Masks dropped into the front of our lens shade need something to stand on, so that they end up centred on the lens. A mask is 113.5 mm square, 0.5 mm thick and up to 50 g, and lies flat against the front frame.

With the lens axis as datum, its lower edge must rest 56.75 mm below. The light opening ends 49 mm below. Two M3 pan-head screws, with 5.6 mm heads, already pass through the frame 15 mm either side of centre and 65.9 mm below the axis. They have about 5.7 mm of thread in the slide behind. The shade's feet are 74.5 mm below the axis. Quantity is 3,000 a year, used outdoors.

The two screws are already there, so the step is a flat plate under their heads and needs no fixing of its own. It costs them only 0.76 mm of thread.

That thickness also has to beat the mask's 0.5 mm, or the mask could slip over the edge. The load is only half a newton, so plain 5052-H32 aluminium is enough. It is laser cut and black anodised against damp and glare.

The top edge lies 56.75 mm below the axis, half the mask's size. The plate is 39 mm wide with 3 mm corner radii, which leaves 33 mm of straight edge for the mask. It ends 5 mm below the screw centres, well above the feet. The holes are 3.2 mm, so the step can shift by only about 0.1 mm on its screws.

CAD program (FreeCAD, mm):

```python
"""Mask step."""

import FreeCAD as App
import Part
from FreeCAD import Vector

AXIS = 74.5  # optical axis above the feet
M3_CLOSE = 3.2
RAIL_Z = 8.6
RIB_X = 15
TAB_W = 39
MASK, STEP_T, STEP_EDGE, STEP_R = 113.5, 0.76, 5, 3  # for square masks 0.5 thick
FOOT_HOLES = [(side * RIB_X, RAIL_Z - AXIS) for side in (-1, 1)]


def span(x0, x1, y0, y1, height, radius=0):
    """A plate between two x and two y."""
    plate = Part.makeBox(x1 - x0, y1 - y0, height, Vector(x0, y0, 0))
    if radius:
        upright = [
            e for e in plate.Edges if abs(e.tangentAt(e.FirstParameter).z) > 0.9
        ]
        plate = plate.makeFillet(radius, upright)
    return plate


step = span(
    -TAB_W / 2, TAB_W / 2, RAIL_Z - AXIS - STEP_EDGE, -MASK / 2, STEP_T, STEP_R
)
holes = [Part.makeCylinder(M3_CLOSE / 2, STEP_T, Vector(x, y, 0)) for x, y in FOOT_HOLES]

result = step.cut(holes)
Part.show(result)
```
